This fixed body of a 100:1 strain wave reducer holds the internal gear and joins bearing, robot link and motor adapter; 20,000 are needed a year, for 51 N m peaks in grease. From the bearing's 55 mm face at z = 0, a 41 mm socket there is 2.3 mm deep, its first 0.8 mm widened to 43.6 mm for a 41 x 1 mm O-ring that lies round this part's spigot and seals on its face, twelve M3 screws reach 6 mm in on a 49 mm circle (22.5° steps from 0°, every fourth omitted), 3 mm dowels stand at 67.5° and 247.5°, and 3.8 x 2 mm screw heads at 157.5° and 337.5°; the link has a 56 H7 bore and seats at z = 10.5, with M4 screws on 65 mm every 60° from 0°. The adapter seats at z = 17.5 with a 38 H6 bore, a 49.5 x 2 mm O-ring and M4 screws on 65 mm from 30°, while a flexing 34.4 mm cup carries 200 teeth of module 0.176 and 28° flanks from z = 11.5 to 18.5, waving 0.17 mm.

Gear, pilots and flange are one piece, so no joint lies between the teeth and the link. Ductile iron is sand cast with its flange and bore, then machined.

The ring needs two teeth more than the cup for 100:1, so 202. They are broached in one pass, which the through bore allows: the 38 mm cavity clears the 35.9 mm tooth roots. The teeth run 8 mm, 1 mm past the cup's, with 0.4 mm lead-ins.

The 40.99, 55.995 and 37.995 mm pilots are ground true to the teeth. The flange is 73 mm across and 7 mm thick, with six clearance holes and six M4 threads alternating. M3 threads are 7 mm deep for 6 mm of screw. Pockets of 4.2 x 2.3 mm clear the two screw heads, and a 1.5 mm deep groove squeezes the 2 mm O-ring by 25%.

The model, in build123d:

```python
"""Circular spline. The flanged housing with the ring gear's teeth in its far end; z = 0 meets the rear race."""

from math import cos, radians, sin, sqrt, tan
from build123d import *

HOUSING_Y = 16.5
PILOT_Y = 23
FLANGE_Y = 27
BACK_Y = 34
RING_END_Y = 36
EDGE = 0.3  # lead-in chamfer
SMALL_EDGE = 0.2
PILOT_PLAY = 0.01  # comes off the 41 mm spigot, which is ground
PILOT_UNDER = 0.005  # the two h7 pilots are ground so far under their size, true to the ring's teeth
DOWEL_PRESS = 0.02
DRILL_POINT = 140
REAM_STOCK, REAM_ROOM = 0.2, 0.6  # a dowel's seat is drilled so much smaller and deeper
PITCH = {2: 0.4, 2.5: 0.45, 3: 0.5, 4: 0.7}
CLEARANCE = {2: 2.2, 2.5: 2.9, 3: 3.4, 4: 4.5}
CUP_TEETH = 200
RING_TEETH = CUP_TEETH + 2
MODULE = 0.176
RING_PITCH_D = MODULE * RING_TEETH
ADDENDUM = 0.11  # at the lobes the teeth mesh 0.17 to 0.24 deep along their face; between them they pass 0.08 clear or more
RING_TIP_D = RING_PITCH_D - 2 * ADDENDUM
RING_FLANK_ANGLE = 28
FLANK_KNEE, FLANK_R = 0.025, 0.7  # from this height over the pitch circle a flank curves away, which keeps the tips clear
FLANK_TOP = 0.19  # a space's outline ends this high over the pitch circle, beyond the tips
RING_FOOT = 0.15
SPACE_W = 0.271  # on the pitch circle; it takes up the play of the ball bearing that bends the cup, and that bearing's cam, the cup and the ring are matched as a set for no backlash
FLANGE_D = 73
FLANGE_PCD, FLANGE_HOLES, FLANGE_THREAD = 65, 6, 4
FLANGE_TAP_DEPTH = 6  # from the motor side
PILOT_D = 56  # h7, centres the unit in the robot's link
BODY_D = 55
MOTOR_PILOT_D = 38  # h7, for an H6 bore in the motor adapter, which keeps the shaft within 0.016 of the axis
CAVITY_D = 38
RING_WIDTH, RING_LEAD_IN = 8, 0.4
SPIGOT_D, SPIGOT_H = 41, 2
MOTOR_GROOVE_D, MOTOR_GROOVE_W, MOTOR_GROOVE_DEPTH = 50.2, 2.7, 1.5  # 1.4% stretch, 25% squeeze
PILOT_Z, FLANGE_Z, BACK_Z, RING_END_Z = (y - HOUSING_Y for y in (PILOT_Y, FLANGE_Y, BACK_Y, RING_END_Y))
RING_Z = RING_END_Z - RING_WIDTH
SCREW_PCD, SCREW_PLACES = 49, 16
SCREW_ANGLES = [k * 360 / SCREW_PLACES for k in range(SCREW_PLACES) if k % 4 != 3]
SCREW_THREAD = 3
SCREW_TAP_DEPTH = 7
SCREW_DRILL_DEPTH = 8.5
RACE_DOWEL_ANGLES = [k * 360 / SCREW_PLACES for k in (3, 11)]  # they clock the output bearing
RACE_DOWEL_D = 3
RACE_DOWEL_SEAT = 4.5
RACE_SCREW_ANGLES = [k * 360 / SCREW_PLACES for k in (7, 15)]
HEAD_POCKET_D, HEAD_POCKET = 4.2, 2.3  # in the housing, for their heads


def spaced(count, offset=0.0):
    """Evenly spaced angles, begun so many steps on."""
    return [(k + offset) * 360 / count for k in range(count)]


BOLT_ANGLES, MOTOR_ANGLES = spaced(FLANGE_HOLES), spaced(FLANGE_HOLES, 0.5)
RING_SPACE_ANGLES = spaced(RING_TEETH)


def on_circle(pcd, angles, z=0.0, front=False):
    """Places on a pitch circle; on a front face they look toward the output."""
    return [Rot(0, 0, a) * Pos(pcd / 2, 0, z) * Rot(180 * front, 0, 0) for a in angles]


def half_section(*corners):
    """The sketch of a turned piece, from its (diameter, z) corners."""
    with BuildSketch(Plane.XZ) as section:
        with BuildLine():
            Polyline([(d / 2, z) for d, z in corners], close=True)
        make_face()
    return section.sketch


def rims(builder, *corners):
    """The circular edges at these (diameter, z) corners."""
    circles = builder.edges().filter_by(GeomType.CIRCLE)
    return [e for e in circles for d, z in corners if abs(2 * e.radius - d) + (e.arc_center - (0, 0, z)).length < 0.001]


def drilled(d, depth):
    """The room of a blind hole with its drill point, from z = 0 down."""
    point = d / 2 / tan(radians(DRILL_POINT / 2))
    with BuildPart() as hole:
        revolve(half_section((0, 0), (d, 0), (d, -depth), (0, -depth - point)), Axis.Z)
    return hole.part


def tooth_space(pitch_d, angle, foot_depth, way):
    """The outline of a tooth space on +x: convex flank, straight flank, round root. way: 1 for outer teeth, -1 for inner."""
    slope = radians(angle)
    pitch = Vector(pitch_d / 2, SPACE_W / 2)
    rise = Vector(way, tan(slope))
    foot, knee = pitch - rise * foot_depth, pitch + rise * FLANK_KNEE
    height = FLANK_TOP - FLANK_KNEE
    spread = FLANK_R * cos(slope) - sqrt(FLANK_R**2 - (height + FLANK_R * sin(slope)) ** 2)
    with BuildLine() as outline:
        TangentArc(knee, knee + (way * height, spread), tangent=rise)
        Line(knee, foot)
        mirror(about=Plane.XZ)
        TangentArc(foot, (foot.X, -foot.Y), tangent=-rise)
    return outline.wire()


RING_SPACE = tooth_space(RING_PITCH_D, RING_FLANK_ANGLE, RING_FOOT, -1)


def space_sketch(outline, z=0.0):
    """A tooth space, closed across its mouth."""
    with BuildSketch(Plane.XY.offset(z)) as space:
        with BuildLine():
            add(outline)
            Line(outline @ 0, outline @ 1)
        make_face()
    return space.sketch


spigot_d, pilot_d, motor_pilot_d = SPIGOT_D - PILOT_PLAY, PILOT_D - PILOT_UNDER, MOTOR_PILOT_D - PILOT_UNDER
with BuildPart() as housing:
    revolve(half_section(
        (CAVITY_D, -SPIGOT_H), (spigot_d, -SPIGOT_H), (spigot_d, 0), (BODY_D, 0), (BODY_D, PILOT_Z),
        (pilot_d, PILOT_Z), (pilot_d, FLANGE_Z), (FLANGE_D, FLANGE_Z), (FLANGE_D, BACK_Z),
        (motor_pilot_d, BACK_Z), (motor_pilot_d, RING_END_Z), (RING_TIP_D, RING_END_Z),
        (RING_TIP_D, RING_Z), (CAVITY_D, RING_Z)), Axis.Z)
    chamfer(rims(housing, (CAVITY_D, -SPIGOT_H), (spigot_d, -SPIGOT_H), (BODY_D, 0),
                 (FLANGE_D, FLANGE_Z), (FLANGE_D, BACK_Z), (motor_pilot_d, RING_END_Z)), EDGE)
    chamfer(rims(housing, (pilot_d, PILOT_Z)), SMALL_EDGE)
    chamfer(rims(housing, (RING_TIP_D, RING_Z), (RING_TIP_D, RING_END_Z)), RING_LEAD_IN)
    with BuildSketch(Plane.XY.offset(BACK_Z)):
        Circle(MOTOR_GROOVE_D / 2 + MOTOR_GROOVE_W)
        Circle(MOTOR_GROOVE_D / 2, mode=Mode.SUBTRACT)
    extrude(amount=-MOTOR_GROOVE_DEPTH, mode=Mode.SUBTRACT)
    with Locations(on_circle(FLANGE_PCD, BOLT_ANGLES, BACK_Z)):
        Hole(CLEARANCE[FLANGE_THREAD] / 2)
    with Locations(on_circle(FLANGE_PCD, MOTOR_ANGLES, BACK_Z)):
        CounterBoreHole((FLANGE_THREAD - PITCH[FLANGE_THREAD]) / 2, FLANGE_THREAD / 2, FLANGE_TAP_DEPTH)
    with Locations(on_circle(SCREW_PCD, SCREW_ANGLES, front=True)):
        add(drilled(SCREW_THREAD - PITCH[SCREW_THREAD], SCREW_DRILL_DEPTH), mode=Mode.SUBTRACT)
        Hole(SCREW_THREAD / 2, SCREW_TAP_DEPTH)
    with Locations(on_circle(SCREW_PCD, RACE_DOWEL_ANGLES, front=True)):
        add(drilled(RACE_DOWEL_D - REAM_STOCK, RACE_DOWEL_SEAT + REAM_ROOM), mode=Mode.SUBTRACT)
        CounterSinkHole((RACE_DOWEL_D - DOWEL_PRESS) / 2, RACE_DOWEL_D / 2 + EDGE, RACE_DOWEL_SEAT, 90)
    with Locations(on_circle(SCREW_PCD, RACE_SCREW_ANGLES, front=True)):
        add(drilled(HEAD_POCKET_D, HEAD_POCKET), mode=Mode.SUBTRACT)
    space = space_sketch(RING_SPACE)
    with BuildSketch(Plane.XY.offset(RING_Z)):
        with PolarLocations(0, RING_TEETH, RING_SPACE_ANGLES[0]):
            add(space)
    extrude(amount=RING_WIDTH, dir=(0, 0, 1), mode=Mode.SUBTRACT)

result = housing.part
```
